We need the end piece of a robot wrist, which carries the tool and houses a small board. Measure from the tool face toward the wrist.

The tool face follows ISO 9409-1-50-4-M6: boss Ø63, recess Ø31.5, four M6 on Ø50, and a Ø6 H7 pin hole on the same circle at 0°. The wrist's end ring is Ø75 with its face at 30.2. Its pilot, Ø68.95, reaches to 28, and twelve M2.5 × 12 countersunk screws come through it on Ø62, evenly spaced from 15°. The board is Ø52, with three M2.5 screws on Ø44.5, at 90°, 210° and 330° seen from the wrist, and up to 4 mm of pins below. An M8 × 1 panel connector points out sideways at 0°, 19.5 from the tool face.

Tools weigh up to 5 kg, and the wrist turns with 35 N m at peak. Spray must not reach the board, even with no tool fitted. Make 1,000 a year.

The piece is a round cup with a standard face. At 1,000 a year it is turned from 6061-T6 bar, then drilled and milled, and anodised against damp.

The board's height follows from the M6 holes. They are threaded 10 deep, and their drill points end at 12.5. The ledge for the board lies at 13.5, so 1 mm of metal remains and every hole in the tool face stays blind to spray. Inside the ledge a Ø38 well, 4.5 deep, clears the board's pins. Its floor is 4 mm thick over the recess.

Above the ledge the room is Ø54. This leaves a seat 7.5 mm wide inside the Ø69 pilot bore for the twelve M2.5 threads, which are 6.4 deep. Metal on metal doesn't seal here, and the pilot has 0.05 mm of play, so with a dry seat spray would creep past it to the board. A bead of flange sealant therefore goes all round the seat, on the 2.75 mm of land inside the threads, before the ring is screwed on. There it shuts out what comes through the screw holes too. The connector gets a spot-faced Ø12 seat, 37 from the axis, so that it seals on a flat. Its hole opens into the room above the board.

The model, in build123d:

```python
"""Tool shell. Z points toward the wrist; the tool face lies at z = -40, so add 40 to get heights from it."""

import math
from types import SimpleNamespace as Sizes
from build123d import *

FLANGE_REACH = 94
PITCH = {2: 0.4, 2.5: 0.45, 3: 0.5, 4: 0.7, 5: 0.8, 6: 1, 8: 1.25}
TAP_DRILL = {2: 1.6, 2.5: 2.05, 3: 2.5, 4: 3.3, 5: 4.2, 6: 5, 8: 6.8}
DRILL_POINT = 140
LARGE = Sizes(
    name="Large", barrel=117, front=115, nose=112.4, band_bore=111, to_flange=73.5, to_branch=67, collar=11, rim=46, blend=2.5, crease=(-61, -33), nose_land=5.5, rim_bead=0,
    top=81, cap_wall=2.5, cap_edge=6, cap_circle=96, cap_angles=(45, 135, 225, 315), standoff=35,
    spigot=109, recess=6, circle=97, bolt=4, bolt_length=14, keyhole=8.8, gap=4.6,
    rib_rings=(16, 19, 38.5, 44.5, 52.5), pocket_depth=13, window=22, window_floor=46.5,
    ratio=121, gear=110, gear_circle=102, gear_screws=12, gear_screw=4, gear_screw_length=30, web=-29, brim=3.5, race=18.5,  # a size 25 hat-type strain-wave unit
    spline=85, spline_front=-63, spline_width=10, pitch_circle=64, spline_circle=77, spline_screws=16,
    gear_size=25, gear_torques=(140, 217, 395),  # N m: mean load, repeated peak, emergency stop
    bearing=(25, 37, 7), preload=180, preload_strip=0.6, preload_bore=28, shim_bore=30, web_seal=(25, 32, 4), nose_seal=(20, 26, 4), shaft_end=22, flats=20.6, shaft_bore=16.5, clutch=34, clutch_force=170, clutch_strip=0.4,
    clip=1.2, clip_groove=21, clip_land=1.8, clip_back=2.8, clip_lug=4.2,  # DIN 471 22 x 1.2
    stator=85, stator_bore=53, magnet_bore=36, stack=(-14, 5), coil=5, slots=18, seat=14, rear_bore=107,
    carrier_circle=96, skirt=87, notch=30, pin_radius=33, encoder=49, post_circle=76, post=18, board=104,
    tube_bearing=(15, 21, 4), tube_stock=16, tube_bore=12, hub=41, hub_circle=32, hub_screw=3,
    wire=3, wire_run=51.3, terminal=26, terminal_pitch=5.08, can_socket=15, phase_wire=2.6, phase_pitch=5.7, phase_socket=40, phase_pegs=[(34.4, 5.3)], brake_socket=(-20, -40),
    speed=150, rated=135, peak=200,
)
SMALL = Sizes(
    name="Small", barrel=77, front=75.4, nose=72.4, band_bore=70.8, to_flange=54, to_branch=48.5, collar=10, rim=36, blend=2, crease=(-42.5, -22), nose_land=0, rim_bead=0.4,
    top=62, cap_wall=2, cap_edge=2.5, cap_circle=62, cap_angles=(60, 180, 300), standoff=25,
    spigot=71, recess=5.5, circle=62, bolt=3, bolt_length=12, keyhole=6.8, gap=3.5,
    rib_rings=(11, 13.6, 24.4, 27, 34), pocket_depth=11, window=16, window_floor=30.5,
    ratio=101, gear=70, gear_circle=64, gear_screws=8, gear_screw=3, gear_screw_length=20, web=-23.5, brim=2.5, race=12.5,  # size 14 likewise
    spline=50, spline_front=-47, spline_width=6, pitch_circle=36, spline_circle=44, spline_screws=8,
    gear_size=14, gear_torques=(14, 36, 70),
    bearing=(17, 26, 5), preload=70, preload_strip=0.35, preload_bore=19, shim_bore=21, web_seal=(17, 23, 3), nose_seal=(13, 19, 3), shaft_end=15, flats=13.8, shaft_bore=11, clutch=25, clutch_force=50, clutch_strip=0.2,
    clip=1, clip_groove=14.3, clip_land=1.2, clip_back=2.2, clip_lug=3.6,  # DIN 471 15 x 1
    stator=54, stator_bore=32, magnet_bore=22, stack=(-12.5, 0.5), coil=3, slots=12, seat=7, rear_bore=71,
    carrier_circle=62, skirt=55, notch=18, pin_radius=22, encoder=29, post_circle=48, post=15, board=68,
    tube_bearing=(10, 15, 4), tube_stock=10.5, tube_bore=8, hub=32, hub_circle=25, hub_screw=2.5,
    wire=1.8, wire_run=34, terminal=17.8, terminal_pitch=3.5, can_socket=10.3, phase_wire=1.6, phase_pitch=3.96, phase_socket=24.5, phase_pegs=[], brake_socket=(-19, -21),
    speed=180, rated=14, peak=35,
)
LIP = 1
FLANGE_RELIEF = 1
COVER_THICK = 2
COVER_RIM = 9
PLATE = 7
PLATE_LIP = 1.5
WAVE_WASHER = 2
SHIM = 0.5
STOP_SHOULDER = 0.8
CARRIER_HEIGHT = 25
STAR_HEIGHT = 10
STAR_THICK = 2
CLUTCH_WASHER, CLUTCH_SPRING, CLIP_PLAY = 1, 2.8, 0.1
ENCODER_HUB = 7
OUTPUT_DISC = 2.5
SET_SCREW = 3
READER = (12, 18, 2.5)
READER_GAP = 0.7
for j in (LARGE, SMALL):
    j.face = -j.to_flange - j.recess  # the output flange's face
    j.nose_end = -j.to_flange + LIP + j.gap
    j.shoulder = -j.to_flange + j.collar
    j.branch_floor = j.to_branch - j.recess
    j.lip = j.front - 0.4
    j.race_front = j.web - j.brim - j.race
    j.spline_back = j.spline_front + j.spline_width
    j.gear_angles = [360 * (k + 0.5) / j.gear_screws for k in range(j.gear_screws)]
    j.spline_angles = [360 * (k + 0.5) / j.spline_screws for k in range(j.spline_screws)]
    j.front_bearing = j.web + COVER_THICK
    j.shim = j.seat + PLATE - PLATE_LIP - WAVE_WASHER - SHIM
    j.rear_bearing = j.shim - j.bearing[2]
    j.washer_room = j.bearing[1] - 2 * STOP_SHOULDER
    j.cover = j.bearing[1] + 2 * COVER_RIM
    j.cover_circle = j.bearing[1] + COVER_RIM
    j.web_seal_back = j.front_bearing - 0.5
    j.nose_seal_back = j.spline_front - FLANGE_RELIEF - j.nose_seal[2]
    j.tube = j.tube_bearing[0]
    j.star = j.seat + STAR_HEIGHT
    j.motor_ring = j.star + STAR_THICK + CLUTCH_WASHER + CLUTCH_SPRING
    j.wave_hub = j.spline_front + 0.5 + j.clip_land + CLIP_PLAY + j.clip
    j.deck = j.seat + CARRIER_HEIGHT
    j.output_ring = j.deck + READER[2] + READER_GAP
    j.board_height = j.deck + j.post
    j.tube_end = j.output_ring + ENCODER_HUB
    j.tube_step = j.tube - 0.4
    j.cap_seat = j.deck + j.standoff
    j.reader_screws = j.encoder / 2 + 5.5
    j.motor_lead = (j.encoder / 2 + 2, -11.5)
    j.output_lead = (j.encoder / 2 + 7.5, 0)
    j.set_screw = (j.tube_step / 2 + SET_SCREW, 0, (OUTPUT_DISC + ENCODER_HUB) / 2)
    j.socket_reach = 0.37 * j.board
    j.branch_can = (j.terminal + 1.5, j.window / 2 + 2)
TOOL_END = 75
TOOL_RING = 10
TOOL_PILOT = 69
TOOL_PILOT_DEPTH = 2
TOOL_SCREW_ANGLES = [15 + 30 * k for k in range(12)]
TOOL_FACE = SMALL.to_flange - FLANGE_REACH
ISO_BOSS, ISO_BOSS_HEIGHT, ISO_CIRCLE, ISO_RECESS, ISO_RECESS_DEPTH, ISO_PIN = 63, 6, 50, 31.5, 5, 6  # ISO 9409-1-50-4-M6
ISO_ANGLES, ISO_THREAD, ISO_PIN_DEPTH = (45, 135, 225, 315), 10, 7
TOOL_FLOOR, TOOL_RING_THREAD, TOOL_BOARD_THREAD = -31, 6.4, 5.2
TOOL_ROOM = 54
TOOL_LEDGE = -26.5
TOOL_WELL = 38
TOOL_BOARD_CIRCLE = 44.5
TOOL_BOARD_ANGLES = (90, 210, 330)
PORT = 8
PORT_SEAT = 12
PORT_HEIGHT = -20.5
PORT_FLAT = 37
LOW = (Align.CENTER, Align.CENTER, Align.MIN)
HIGH = (Align.CENTER, Align.CENTER, Align.MAX)


def polar(radius, angle):
    return radius * math.cos(math.radians(angle)), radius * math.sin(math.radians(angle))


def on_circle(diameter, angles, z=0):
    return [(*polar(diameter / 2, a), z) for a in angles]


def frame(origin, z, x):
    return Location(Plane(origin=origin, z_dir=z, x_dir=x))


def chamfered(profile):
    """The corners (r, z) of a profile; a third number breaks that corner by so much."""
    corners = []
    for before, (r, z, *size), after in zip(profile[-1:] + profile[:-1], profile, profile[1:] + profile[:1]):
        for other in (before, after) if size else ():
            share = size[0] / math.hypot(other[0] - r, other[1] - z)
            corners.append((r + (other[0] - r) * share, z + (other[1] - z) * share))
        corners += [] if size else [(r, z)]
    return corners


def section(profile):
    """The half section of a turned piece."""
    with BuildSketch(Plane.XZ) as sketch:
        with BuildLine():
            Polyline(*chamfered(profile), close=True)
        make_face()
    return sketch.sketch


def turned(profile):
    with BuildPart() as piece:
        revolve(section(profile), Axis.Z)
    return piece.part


def point_length(d):
    return d / 2 / math.tan(math.radians(DRILL_POINT / 2))


def drill_depth(size, depth):
    """How deep the tap drill's full diameter goes under a thread."""
    return depth + 1.6 * PITCH[size]


def tapped(size, depth):
    """A blind tapped hole that goes down from z = 0."""
    core, deep = TAP_DRILL[size], drill_depth(size, depth)
    return turned([(0, 0), (size / 2, 0), (size / 2, -depth), (core / 2, -depth), (core / 2, -deep), (0, -deep - point_length(core))])


def reamed(d, depth):
    """A blind dowel hole that goes down from z = 0."""
    core, deep = d - 0.2, depth + 0.6
    return turned([(0, 0), (d / 2, 0), (d / 2, -depth), (core / 2, -depth), (core / 2, -deep), (0, -deep - point_length(core))])


def from_below(points):
    return [Pos(*p) * Rot(180, 0, 0) for p in points]


def tool_shell_profile():
    seat, step, recess = -TOOL_RING - TOOL_PILOT_DEPTH, TOOL_FACE + ISO_BOSS_HEIGHT, TOOL_FACE + ISO_RECESS_DEPTH
    return [(0, recess), (ISO_RECESS / 2, recess), (ISO_RECESS / 2, TOOL_FACE, 0.4), (ISO_BOSS / 2, TOOL_FACE, 0.6), (ISO_BOSS / 2, step), (TOOL_END / 2, step, 1.2), (TOOL_END / 2, -TOOL_RING, 0.3),
            (TOOL_PILOT / 2, -TOOL_RING, 0.3), (TOOL_PILOT / 2, seat), (TOOL_ROOM / 2, seat), (TOOL_ROOM / 2, TOOL_LEDGE), (TOOL_WELL / 2, TOOL_LEDGE), (TOOL_WELL / 2, TOOL_FLOOR), (0, TOOL_FLOOR)]


with BuildPart() as piece:
    revolve(section(tool_shell_profile()), Axis.Z)
    with Locations(*on_circle(SMALL.circle, TOOL_SCREW_ANGLES, -TOOL_RING - TOOL_PILOT_DEPTH)):  # flange sealant goes on the land inside these threads
        add(tapped(2.5, TOOL_RING_THREAD), mode=Mode.SUBTRACT)
    with Locations(*on_circle(TOOL_BOARD_CIRCLE, TOOL_BOARD_ANGLES, TOOL_LEDGE)):
        add(tapped(2.5, TOOL_BOARD_THREAD), mode=Mode.SUBTRACT)
    with Locations(*from_below(on_circle(ISO_CIRCLE, ISO_ANGLES, TOOL_FACE))):
        add(tapped(6, ISO_THREAD), mode=Mode.SUBTRACT)
    with Locations(*from_below(on_circle(ISO_CIRCLE, [0], TOOL_FACE))):
        add(reamed(ISO_PIN, ISO_PIN_DEPTH), mode=Mode.SUBTRACT)
    with Locations(frame((PORT_FLAT, 0, PORT_HEIGHT), (1, 0, 0), (0, 1, 0))):  # M8 x 1 for the tool port
        Cylinder(PORT / 2, 12, align=HIGH, mode=Mode.SUBTRACT)
        Cylinder(PORT_SEAT / 2, 2, align=LOW, mode=Mode.SUBTRACT)

result = piece.part
```
